- This is the swivelling body of a welding robot, between its base and its lower arm. 1,200 a year.
- Datum: swivel axis, z up from the base's underside. The shoulder axis runs along y at x = −125, z = 375.
- Swivel reducer, from below: seat at z = 122, pilot 182, flange 222, eight M10 on 204. Its 113 mm gear reaches z = 160.
- Swivel motor, upright at x = 70.5, face at z = 183. Shoulder motor on y = 0, facing −y. Both: 100 square, pilot 95, four M8 on 115.
- Shoulder reducer: seat at y = 36, facing +y, pilot 136, flange 159, sixteen M6 on 147.
- A cable tube with a 40 mm seal track rises on the swivel axis to z = 193; no water may enter it.
- A connector block, 72 × 48 × 33 mm, needs a closed room reached from +y.
- Four base bolts, 153 mm from the axis, must be reachable from above.
- Peak torque: 690 N m swivel, 1,029 N m shoulder. Crane lift: 204 kg, with the pedestal.

The turret turns about a vertical axis, so its weight asks no holding torque, and cast iron gives stiff seats and strong threads. Sand casting with cores forms the tub, the gear room and the shoulder's ear in one piece.

The ear is 208 mm across and 62 mm thick. Motor and reducer sit on its two sides, on one axis. At peak torque each of the sixteen M6 screws carries 1,029 / 0.0735 / 16 = 875 N by friction.

The swivel motor stands in an open tub with walls of 8 to 10 mm. A drain hole starts at z = 186, level with the cast floor and 7 mm below the cable tube's rim, so water runs out before it reaches the cables. A lip seal seat of 50 mm closes the gear room below.

A box on the +y side, with an inner wall, houses the connector block. The skirt has one notch, 32 mm wide, which is turned over each base bolt in turn to let a straight driver down. Three bosses are tapped M10 for lifting eyes.

CAD program (CadQuery, mm):

```python
"""Turret."""

import math
import cadquery as cq

SHOULDER_AHEAD, SHOULDER_HIGH = 125, 375
STOCK = 3
DRAFT = 1.5
LEAD_IN = 0.5
LARGE_PLAY = 0.1
PITCH = {3: 0.5, 4: 0.7, 5: 0.8, 6: 1, 8: 1.25, 10: 1.5, 12: 1.75, 16: 2}
BOX_HIGH = 96
STOP_D = 18
STOP_DEEP = 28
SKIRT_R, SKIRT_LOW, DOME_R, DOME_HIGH, TUB_RIM, TUB_WALL = 153, 119, 135, 209, 256, 10
EAR_R, EAR_THICK = 104, 62
SWIVEL_SEAT = 122
GEAR_ROOF = 164
MOTOR_DECK = 183
MODULE = 1
CENTRE_TEETH = 111
PINION_TEETH = 30
SWIVEL_MOTOR_X = MODULE * (CENTRE_TEETH + PINION_TEETH) / 2
SIDE_FACE = 166
CONDUIT_Y = 146
CONDUIT_D = 22
BOX_FLOOR = 84
BOX_WALL = 8
BLOCK_PITCH = 63
BIG_PILOT = 95
BIG_CIRCLE = 115


class Cycloid:
    """The mounting faces of a cycloidal reducer."""

    def __init__(self, pilot, flange, circle, screw, screws):
        self.pilot, self.flange, self.circle, self.screw, self.screws = pilot, flange, circle, screw, screws


SWIVEL_UNIT = Cycloid(182, 222, 204, 10, 8)
SHOULDER_UNIT = Cycloid(136, 159, 147, 6, 16)
UNIT_SEAT = 36
UP, DOWN, REAR, FRONT, FAR, NEAR = (cq.Vector(*v) for v in ((0, 0, 1), (0, 0, -1), (1, 0, 0), (-1, 0, 0), (0, 1, 0), (0, -1, 0)))
ORIGIN = cq.Vector(0, 0, 0)


def facing(way, point=ORIGIN):
    """The plane through a point that looks that way."""
    across = FAR if abs(way.x) > 0.9 else REAR
    return cq.Plane(cq.Vector(point), across, way)


SHOULDER = cq.Vector(-SHOULDER_AHEAD, 0, SHOULDER_HIGH)


def outline(corners):
    """A sketch through corners (x, y), or (x, y, radius) where they are rounded."""
    face = cq.Face.makeFromWires(cq.Wire.makePolygon([cq.Vector(*c[:2]) for c in corners], close=True))
    for x, y, radius in (c for c in corners if len(c) == 3):
        corner = min(face.Vertices(), key=lambda v: (v.Center() - cq.Vector(x, y)).Length)
        face = face.fillet2D(radius, [corner])
    return cq.Sketch().face(face.outerWire())


def oblong(x0, x1, y0, y1, radius=0):
    return outline([(x, y, radius) if radius else (x, y) for x, y in ((x0, y0), (x1, y0), (x1, y1), (x0, y1))])


def pad(sketch, plane, high, draft=0):
    """Extrudes a sketch from a plane; a negative height goes behind the plane."""
    return cq.Workplane(plane).placeSketch(sketch).extrude(high, taper=draft)


def turned(profile, plane=facing(UP)):
    """Revolves a profile of (radius, height) about the plane's z."""
    upright = cq.Plane(plane.origin, plane.xDir, -plane.yDir)
    return cq.Workplane(upright).placeSketch(outline(profile)).revolve(360, (0, 0, 0), (0, 1, 0))


def stepped(*steps):
    """The profile of a shaft, from steps of (diameter, from, to)."""
    return [(0, steps[0][1]), *((d / 2, z) for d, *ends in steps for z in ends), (0, steps[-1][2])]


def circle_of(way, centre, diameter, count, first=0.0):
    """Points on a bolt circle."""
    turns = [math.radians(first + 360 * k / count) for k in range(count)]
    return [facing(way, centre).toWorldCoords((diameter / 2 * math.cos(t), diameter / 2 * math.sin(t), 0)) for t in turns]


def corners_of(way, centre, wide, high):
    return [facing(way, centre).toWorldCoords((u * wide / 2, v * high / 2, 0)) for u, v in ((1, 1), (-1, 1), (-1, -1), (1, -1))]


class Holes:
    """Like holes: "drill", "blind" (with the drill's point), "tap", "ream", "sink" (flat-bottomed) or "seat" (bored, with a lead-in).
    way points out of the metal; above is how far metal may stand over the points."""

    def __init__(self, kind, way, points, d, depth, above=0):
        self.kind, self.way, self.points, self.d, self.depth, self.above = kind, way, points, d, depth, above

    def profile(self):
        r = self.d / 2
        if self.kind == "tap":  # the tap drill goes three pitches deeper
            return stepped((self.d - PITCH[self.d], -self.depth - 3 * PITCH[self.d], -self.depth), (self.d, -self.depth, self.above))
        if self.kind == "blind":
            return [(0, -self.depth - 0.3 * self.d), (r, -self.depth), (r, self.above), (0, self.above)]
        if self.kind == "seat":
            return [(0, -self.depth), (r, -self.depth), (r, -LEAD_IN), (r + LEAD_IN, 0), (0, 0)]
        return stepped((self.d, -self.depth, self.above))

    def tool(self):
        return cq.Compound.makeCompound([turned(self.profile(), facing(self.way, p)).val() for p in self.points])


class Flat:
    """A milled face or pocket: all that stands over it, within wide x long, is cut away."""

    def __init__(self, way, centre, wide, long, above=2 * STOCK, corner=10.5):
        self.way, self.centre, self.wide, self.long, self.above, self.corner = way, centre, wide, long, above, corner

    def tool(self):
        return pad(oblong(-self.wide / 2, self.wide / 2, -self.long / 2, self.long / 2, self.corner), facing(self.way, self.centre), self.above)


def machine(body, cuts):
    """Cuts faces and holes into a piece, in their order."""
    for cut in cuts:
        body = body.cut(cut.tool())
    return body


def grease_outlet(way, point, depth, d=6):
    """A plug's tap, and the way from it to a reducer."""
    return [Holes("tap", way, [point], 8, 8, 3), Holes("blind", way, [point], d, depth, 3)]


BASE_ZERO = Holes("ream", UP, [(143, 28, BOX_HIGH)], 6, 12)  # each axis is mastered by a pin through two reamed holes


def motor_taps(way, centre):
    return Holes("tap", way, circle_of(way, centre, BIG_CIRCLE, 4, 45), 8, 12)


def unit_taps(unit, way, seat):
    return Holes("tap", way, circle_of(way, seat, unit.circle, unit.screws, 180 / unit.screws), unit.screw, 1.5 * unit.screw + 5)


def unit_pocket(unit, face, thick):
    """The pocket behind a motor's face that takes a reducer's case."""
    seat = face + FAR * UNIT_SEAT
    return [Holes("sink", FAR, [seat], unit.flange + 2, 0, thick - UNIT_SEAT), Holes("seat", FAR, [seat], unit.pilot, 18), unit_taps(unit, FAR, seat)]


def unit_room(unit, face, thick):
    return turned(stepped((40, -8, 21), (unit.pilot - 2 * STOCK, 21, UNIT_SEAT + STOCK), (unit.flange - 4, UNIT_SEAT + STOCK, thick + 8)), facing(FAR, face))


def zero_pin(centre, angle):
    """Where the mastering pin of shoulder or elbow stands."""
    return circle_of(NEAR, centre, ZERO_CIRCLE, 1, angle)


def lead_seat(x, z, d):
    """The seat of a lead grommet in a box's inner wall."""
    return Holes("sink", FAR, [cq.Vector(x, BOX_FLOOR, z)], d, BOX_WALL)


def block_taps(centre):
    return Holes("tap", FAR, circle_of(FAR, centre, BLOCK_PITCH, 2), 4, BOX_WALL + 2)


ZERO_CIRCLE = 170
SHOULDER_ZERO = 94
PROW = [(140, -143), (195, -160), (250, -183), (305, -211), (360, -226)]  # height, and the tip of the leaning front
SWIVEL_MOTOR = cq.Vector(SWIVEL_MOTOR_X, 0, MOTOR_DECK)
TAIL_PAD, TAIL_PAD_WIDE, TAIL_PAD_HIGH = cq.Vector(148, 0, 233), 68, 26  # the face of the pad behind the tub
EYE_TAP = Holes("tap", UP, [(76, -86, 252)], 10, 20)
FAR_EYE_TAPS = Holes("tap", UP, [(53, 151, 266), (-101, 146, 182)], 10, 20)
SHOULDER_BUFFER = Holes("tap", FRONT, [(-130, 116, 168)], 8, 14)
SHOULDER_REAR_BUFFER = Holes("tap", UP, [(46, 108, 276)], 8, 14)
TURRET_BOX = cq.Vector(14, SIDE_FACE, 224)
TURRET_OUTLET = cq.Vector(3, CONDUIT_Y, 266)
TRUNK_GROMMET = lead_seat(5, 227, 50)
TURRET_BLOCK = TRUNK_GROMMET.points[0]
TURRET_CLAMP = Holes("tap", UP, [cq.Vector(3, 57, 204)], 5, 10)
TURRET_EARTH = Holes("tap", FAR, [(51, BOX_FLOOR, 210)], 5, BOX_WALL + 2)
TURRET_STRAP = Holes("tap", UP, [(-22, 122, 266)], 5, 13)
BOX_COVER_LONG, BOX_COVER_WIDE = 112, 84
TURRET_COVER_TAPS = Holes("tap", FAR, corners_of(FAR, TURRET_BOX, BOX_COVER_LONG - 16, BOX_COVER_WIDE - 16), 5, 11)


def tub_section(z, tip, wall=0):
    """The tub in plan: full toward the motors' side, flat where the lower arm passes."""
    nose, tail, back = tip + wall, DOME_R + 2 - wall, EAR_THICK - 1 - wall * 0.8
    radius = 16 - wall
    lean = math.atan2(2, back)  # of the ends, which close in by 2 toward the back
    trim = radius / math.tan(math.pi / 4 + lean / 2)  # from a corner to where its rounding starts
    dx, dy = trim * math.sin(lean), trim * math.cos(lean)
    return (
        cq.Workplane("XY", origin=(0, 0, z))
        .spline(
            [(nose, 0), (0.66 * tip + wall / 2, -76 + wall), (-10, -101 + wall), (72, -96 + wall), (tail - 12, -58 + wall / 3), (tail, 0)],
            tangents=[(0.04, -1), (0.04, 1)],
        )
        .lineTo(tail - 2 + dx, back - dy)
        .tangentArcPoint((tail - 2 - trim, back), relative=False)
        .lineTo(nose + 2 + trim, back)
        .tangentArcPoint((nose + 2 - dx, back - dy), relative=False)
        .close()
        .val()
    )


def both_ways(sketch, reach):
    """A boss that is drafted to both sides of the parting."""
    return pad(sketch, facing(NEAR), reach, DRAFT).union(pad(sketch, facing(NEAR), -reach, DRAFT))


def grommet_seat(way, point):
    return [Holes("sink", way, [point], CONDUIT_D + 13, 0, 4), Holes("sink", way, [point], CONDUIT_D + 6, 14)]


def harness_box(centre, wall=0):
    return oblong(centre.x - 62 + wall, centre.x + 62 - wall, centre.z - 48 + wall, centre.z + 48 - wall, 16)


SIDE = facing(NEAR)

skin = (
    turned([(0, SKIRT_LOW), (SKIRT_R, SKIRT_LOW, 2), (SKIRT_R - 1, 141, 4), (DOME_R + 1, 150, 8), (DOME_R - 1, DOME_HIGH - 2, 14), (0, DOME_HIGH + 4)])
    .union(cq.Solid.makeLoft([tub_section(*row) for row in PROW]))
    .union(turned([(0, -STOCK), (EAR_R - 0.2, -STOCK), (EAR_R, 0), (EAR_R - 2, EAR_THICK + STOCK, 8), (0, EAR_THICK + STOCK)], facing(FAR, SHOULDER)))
    .union(pad(outline([(-24, 200), (30, 200), (30, 268, 6), (6, 290, 5), (-22, 290, 5)]), SIDE, 106, DRAFT))  # pad for a cable bracket
    .union(pad(oblong(56, 104, 196, 258, 8), SIDE, 104, DRAFT))  # boss of the lifting eye
    .union(pad(oblong(-148, -128, 268, 288, 4), SIDE, 80, DRAFT))  # boss for a lead clip
    .union(pad(outline([(-190, 194, 4), (-140, 194), (-140, 224), (-178, 224, 4), (-190, 214, 4)]), SIDE, 42, DRAFT))  # seat for the dog of an optional limit switch
    .union(both_ways(oblong(120, TAIL_PAD.x, TAIL_PAD.z - TAIL_PAD_HIGH / 2, TAIL_PAD.z + TAIL_PAD_HIGH / 2, 4), TAIL_PAD_WIDE / 2))  # pad for a cable bracket
    .union(pad(oblong(100, 141, SKIRT_LOW + 4, 164, 4), SIDE, 70, DRAFT))  # rib on the skirt
    .union(both_ways(oblong(-163, -130, SKIRT_LOW + 1, 156, 4), 23))  # boss of the stop pin
    .union(pad(oblong(-136, -60, 130, 187, 8), SIDE, -132, DRAFT))  # seat of the shoulder's buffer
    .union(pad(oblong(30, 62, 250, 282, 5), SIDE, -122, DRAFT))  # seat of its rear buffer
    .union(pad(oblong(-120, -82, 150, 188, 5), SIDE, -162, DRAFT))  # boss of the front lifting eye
    .union(pad(harness_box(TURRET_BOX), SIDE, -SIDE_FACE - STOCK, DRAFT))
)

rim = outline([(-19, 370), (-21, 352), (-33, 322), (-33, 291), (8, 291), (31, 269), (48, TUB_RIM), (160, TUB_RIM), (160, 370)])
rooms = (
    cq.Workplane(obj=cq.Solid.makeLoft([tub_section(z + 2, tip, TUB_WALL) for z, tip in PROW]))
    .cut(pad(oblong(-300, 300, -300, 300), facing(UP, (0, 0, MOTOR_DECK + STOCK)), -100))
    .union(pad(outline([(-120, 272), (-62, 289, 60), (-24, 314, 50), (-STOCK, 352), (-STOCK, 370), (-120, 370)]), facing(REAR, (-240, 0, 0)), 216))  # the rim sweeps down from the ear
    .cut(pad(oblong(-260, -32, -STOCK, 80), facing(UP), 400))  # the ear's root stays solid
    .cut(turned(stepped((30, MOTOR_DECK, 260)), facing(UP, EYE_TAP.points[0][:2])))
    .union(pad(rim, facing(NEAR, (0, EAR_THICK + 2, 0)), 180))
    .union(pad(outline([(-32, 20), (100, 20), (100, -66), (160, -66), (160, EAR_THICK + 2), (-32, EAR_THICK + 2)]), facing(UP, (0, 0, TUB_RIM - 8)), 60))  # lower round the swivel motor
    .union(pad(oblong(-34, 0, 292, 370), facing(NEAR, (0, -20, 0)), 100))
    .union(pad(harness_box(TURRET_BOX, 15), facing(NEAR, (0, BOX_FLOOR, 0)), BOX_FLOOR - SIDE_FACE - 8))
    .union(pad(harness_box(TURRET_BOX, 15), facing(NEAR, (0, BOX_FLOOR - BOX_WALL, 0)), 46))
    .union(turned(stepped((TRUNK_GROMMET.d - 8, -14, 6)), facing(FAR, TURRET_BLOCK)))  # the leads' window
    .cut(turned(stepped((22, -31, 0)), facing(UP, FAR_EYE_TAPS.points[0])))
    .cut(pad(oblong(-40, 16, -7, 24), facing(UP, TURRET_CLAMP.points[0]), -20))  # seat of the cable clamp
    .union(unit_room(SHOULDER_UNIT, SHOULDER, EAR_THICK))
    .union(turned(stepped((172, SKIRT_LOW - 5, GEAR_ROOF - STOCK), (34, GEAR_ROOF - STOCK, MOTOR_DECK + 8))))
)

SWIVEL_NIPPLE = Holes("tap", UP, [(-6, -52, MOTOR_DECK + 1)], 6, 8)
SHOULDER_OUTLET = grease_outlet(UP, SHOULDER + cq.Vector(28, 17, EAR_R - 7), 54)  # from the reducer's motor side
TUB_DRAIN = Holes("drill", REAR, [(DOME_R + 2, -20, MOTOR_DECK + STOCK + 4.1)], 8, 14)
DRIVER_NOTCH = Holes("sink", DOWN, circle_of(UP, (0, 0, SKIRT_LOW), 2 * (SKIRT_R + 3), 1, 38), 32, 31)  # turned over each base bolt, it lets a straight driver down
TURRET_TOOLING = Holes("drill", DOWN, [circle_of(UP, (0, 0, SKIRT_LOW), 2 * 145, 1, a)[0] for a in (27, 49, 110)], 6.6, 30)  # for the mill's fixture screws
STOP_PIN = Holes("ream", DOWN, [(-149, 0, SKIRT_LOW)], STOP_D, STOP_DEEP)  # meets the sleeved pin on the base; the dog is a round pin
TURRET_JIG = [TURRET_CLAMP, TURRET_EARTH, block_taps(TURRET_BLOCK), TURRET_STRAP, TUB_DRAIN, *SHOULDER_OUTLET, Holes("tap", FRONT, [(-190, y, 205) for y in (-22, -35)], 4, 8)]
TURRET_CUTS = [
    Holes("sink", DOWN, [(0, 0, SWIVEL_SEAT)], SWIVEL_UNIT.flange + 6, 0, 4), Holes("seat", DOWN, [(0, 0, SWIVEL_SEAT)], SWIVEL_UNIT.pilot + LARGE_PLAY, 18),
    Holes("sink", DOWN, [(0, 0, GEAR_ROOF)], 178, 0, GEAR_ROOF - SWIVEL_SEAT - 18), Holes("seat", DOWN, [(0, 0, GEAR_ROOF)], 50, 5),
    Holes("sink", DOWN, [(0, 0, GEAR_ROOF + 5)], 41, MOTOR_DECK - GEAR_ROOF), unit_taps(SWIVEL_UNIT, DOWN, (0, 0, SWIVEL_SEAT)), TURRET_TOOLING, STOP_PIN,
    DRIVER_NOTCH, Holes("ream", DOWN, [(*BASE_ZERO.points[0][:2], SKIRT_LOW)], BASE_ZERO.d, 30),
    Flat(UP, SWIVEL_MOTOR, 103, 103, 4), Holes("seat", UP, [SWIVEL_MOTOR], BIG_PILOT, 7), Holes("sink", UP, [SWIVEL_MOTOR - UP * 7], 36, 13),
    motor_taps(UP, SWIVEL_MOTOR), Holes("sink", UP, EYE_TAP.points + FAR_EYE_TAPS.points, 28, 0, 9), EYE_TAP, FAR_EYE_TAPS,
    Holes("sink", UP, TURRET_STRAP.points, 40, 0, 5), Holes("sink", UP, SHOULDER_OUTLET[0].points, 14, 0, 6),
    Holes("sink", UP, SWIVEL_NIPPLE.points, 14, 0, 3), SWIVEL_NIPPLE, Holes("drill", UP, SWIVEL_NIPPLE.points, 5, 22),
    *grommet_seat(UP, TURRET_OUTLET), Holes("sink", UP, SHOULDER_REAR_BUFFER.points, 40, 0, 5), SHOULDER_REAR_BUFFER,
    Holes("sink", FAR, [SHOULDER + FAR * EAR_THICK], 236, 0, 2 * STOCK), *unit_pocket(SHOULDER_UNIT, SHOULDER, EAR_THICK),
    Flat(FAR, TURRET_BOX, 280, 260), TURRET_COVER_TAPS, TRUNK_GROMMET,
    Flat(NEAR, SHOULDER, 108, 108, 4), Holes("seat", NEAR, [SHOULDER], BIG_PILOT, 7), motor_taps(NEAR, SHOULDER),
    Holes("ream", NEAR, zero_pin(SHOULDER + NEAR * STOCK, SHOULDER_ZERO), 6, EAR_THICK + STOCK + 1), Holes("tap", NEAR, zero_pin(SHOULDER + NEAR * STOCK, SHOULDER_ZERO + 90), 5, 10, 1),
    Holes("tap", NEAR, [(-20, -151, 134)], 4, 8, 1),
    Holes("tap", NEAR, [(6, -106, 260), (6, -106, 231)], 8, 9, 1), Holes("tap", NEAR, [(-138, -80, 278)], 6, 7, 1), Holes("drill", NEAR, [(-48, -98, 267)], 5, 14, 3),
    Holes("sink", FRONT, SHOULDER_BUFFER.points, 28, 0, 6), SHOULDER_BUFFER]

turret = machine(skin.cut(rooms), TURRET_CUTS + TURRET_JIG)

result = turret
```
